- Ties the outer ends of an air cylinder's two rods together and carries the customer's tooling.
- Datum: the cylinder's front face, with the rods retracted. The rod ends stand 5.08 mm above it.
- Rods: 6.32 mm across, 10.72 mm apart, tapped 8-32 to 9.1 mm deep.
- Rod screws: 8-32 × 3/8 in socket cap, heads 6.86 mm across and 4.17 mm high, below the tool face.
- Tooling: two 8-32 threads, 26.92 mm apart, in line with the rods.
- Room: must clear the front face; top no higher than 17 mm; inside a 56 mm circle.
- Load: 783 N steady push. A 21 kg payload hitting the stop gives an estimated 3.1 kN; the tooling is a stiff plate clamped to the bar.
- 1,200 a year.

All the holes lie in one line, so a square bar is enough: 6061-T6, 9.53 mm square and 36.6 mm long, milled and anodised. It rides 1.9 mm above the cylinder.

Reamed seats 3.18 mm deep locate the rods and are cut in one set-up to hold their spacing. Counterbores 4.32 mm deep sink the screw heads by 0.15 mm. Between them a 2.03 mm web is clamped to each rod, and the screw has 7.5 mm of thread in the rod. The tooling threads run right through, with 2.7 mm of metal at the ends.

The tooling threads lie 8.1 mm outside the rods. If they carried the full 783 N, that would give 3.2 N m and about 87 MPa at the counterbores. The shock alone would reach nearly 350 MPa, above yield, so the bar relies on the clamped plate to share the bending. That needs a test.

The part in CadQuery (millimetres):

```python
"""Tool bar. z = 0 is its underside, 1.9 above the cylinder's front face with the rods retracted; the tool face is up."""

import cadquery as cq

IN = 25.4
edge = 0.2  # broken edges and hole mouths
lead_in = 0.3  # chamfer where one piece enters another
no8_d = 0.164 * IN
rod_pitch = 0.422 * IN
screw_hole_d = 4.3
bar_length, bar_side = 1.44 * IN, 0.375 * IN
bar_seat_depth = 0.125 * IN
bar_bore_d, bar_bore_depth = 7.35, 0.17 * IN
tool_pitch = 1.06 * IN  # two 8-32 UNC holes for the tooling
rod_fit_d = 0.25 * IN  # reamed seats for the rods: 0.03 of play at most

bar = (
    cq.Workplane("XY")
    .box(bar_length, bar_side, bar_side, centered=(True, True, False))
    .edges()
    .chamfer(edge)
)
bar = (
    bar.faces(">Z")
    .workplane(origin=(0, 0, 0))
    .rarray(rod_pitch, 1, 2, 1)
    .cskHole(bar_bore_d, bar_bore_d + 2 * edge, 90, depth=bar_bore_depth)
)
bar = (
    bar.faces(">Z")
    .workplane(origin=(0, 0, 0))
    .rarray(rod_pitch, 1, 2, 1)
    .hole(screw_hole_d)
)
bar = (
    bar.faces("<Z")
    .workplane(origin=(0, 0, 0))
    .rarray(rod_pitch, 1, 2, 1)
    .cskHole(rod_fit_d, rod_fit_d + 2 * lead_in, 90, depth=bar_seat_depth)
)
for face in (">Z", "<Z"):
    bar = (
        bar.faces(face)
        .workplane(origin=(0, 0, 0))
        .rarray(tool_pitch, 1, 2, 1)
        .cskHole(no8_d, no8_d + edge, 90)
    )

result = bar
```
